- Ties a push chain to the rear end of a telescope arm's last tube.
- Tube: 30.6 mm square inside. Datum: its rear end, on the centre line.
- Four pegs, 10 mm in diameter, come through the tube's walls 10 mm from that end, one in the middle of each side. They project 4 mm into the bore and go in after this part.
- The chain's end bracket lies on the rear face. It is 28 mm square and 3 thick, with 3.2 mm holes at (11, 11) and (-11, -11), for 2.9 x 13 tapping screws.
- A cable harness leaves the bracket through a lane from x -8.5 to -0.5, 11 mm high, and runs on through the tube.
- Force: 175 N in use, 300 N peak, push and pull.
- Indoors, dry. 50 a year.

Push and pull go through the four pegs that are there anyway. Each takes 300 / 4 = 75 N at the peak, over 10 x 4 mm, or about 2 MPa. Nylon carries that easily, so no glue or extra screw is needed.

The block is 30.4 mm square, 0.2 under the bore, and 24 long, with a chamfered front edge to start it in the tube. Its rear face is flush with the tube's end. The peg pockets are 10.2 mm wide and 4.3 deep, so the pegs don't bottom.

A 17 mm square passage clears the whole cable lane and leaves walls of 6.7 mm, with 2.4 mm behind each pocket. The bracket's screws cut their own thread in 2.3 mm holes, in the corners between the pockets.

PA12 is printed standing on its end.

CAD program (FreeCAD, mm):

```python
"""Chain anchor. Four pegs hold it in the last tube; the push chain's end bracket is screwed to its back, y = 0."""

import FreeCAD as App
import Part
from FreeCAD import Vector

SIDES = (1, -1)


def times(side, span):
    return (side * span[0], side * span[1])


TUBES = [(50, 2, 273), (43, 1.2, 278), (38, 1.2, 278), (33, 1.2, 335)]
SLIDER_L = 20
SLIDER_PEG = 10
SLIDER_PEGS = [(0, -SLIDER_L / 2)]
ANCHOR_L = 24
ANCHOR_PEG = 4
CHAIN_SCREWS = [(11, 11), (-11, -11)]
WAYS = {"X": Vector(1, 0, 0), "Y": Vector(0, 1, 0), "Z": Vector(0, 0, 1)}


def drill(shape, axis, span, d, points):
    """Drills along an axis from span[0] to span[1]; points are (y, z), (x, z) or (x, y)."""
    at = min(span)
    holes = []
    for u, v in points:
        start = {"X": Vector(at, u, v), "Y": Vector(u, at, v), "Z": Vector(u, v, at)}[axis]
        holes.append(Part.makeCylinder(d / 2, abs(span[1] - span[0]), start, WAYS[axis]))
    return shape.cut(holes)


def tube_bore(k):
    return TUBES[k][0] - 2 * TUBES[k][1]


def square(size, span, r):
    """A square block around the y axis; its edges along the axis have the radius r."""
    box = Part.makeBox(size, abs(span[1] - span[0]), size, Vector(-size / 2, min(span), -size / 2))
    middle = sum(span) / 2
    return box.makeFillet(r, [e for e in box.Edges if abs(e.CenterOfMass.y - middle) < 0.01])


size = tube_bore(3) - 0.2
anchor = square(size, (-ANCHOR_L, 0), 1)
anchor = anchor.makeChamfer(0.5, [e for e in anchor.Edges if abs(e.CenterOfMass.y + ANCHOR_L) < 0.01])
anchor = anchor.cut(square(17, (-ANCHOR_L, 0), 2))  # way for the harness
for s in SIDES:
    deep = times(s, (size / 2 - ANCHOR_PEG - 0.3, size))
    anchor = drill(anchor, "Z", deep, SLIDER_PEG + 0.2, SLIDER_PEGS)
    anchor = drill(anchor, "X", deep, SLIDER_PEG + 0.2, [(y, x) for x, y in SLIDER_PEGS])
anchor = drill(anchor, "Y", (0, -ANCHOR_L), 2.3, CHAIN_SCREWS)

result = anchor
Part.show(result)
```
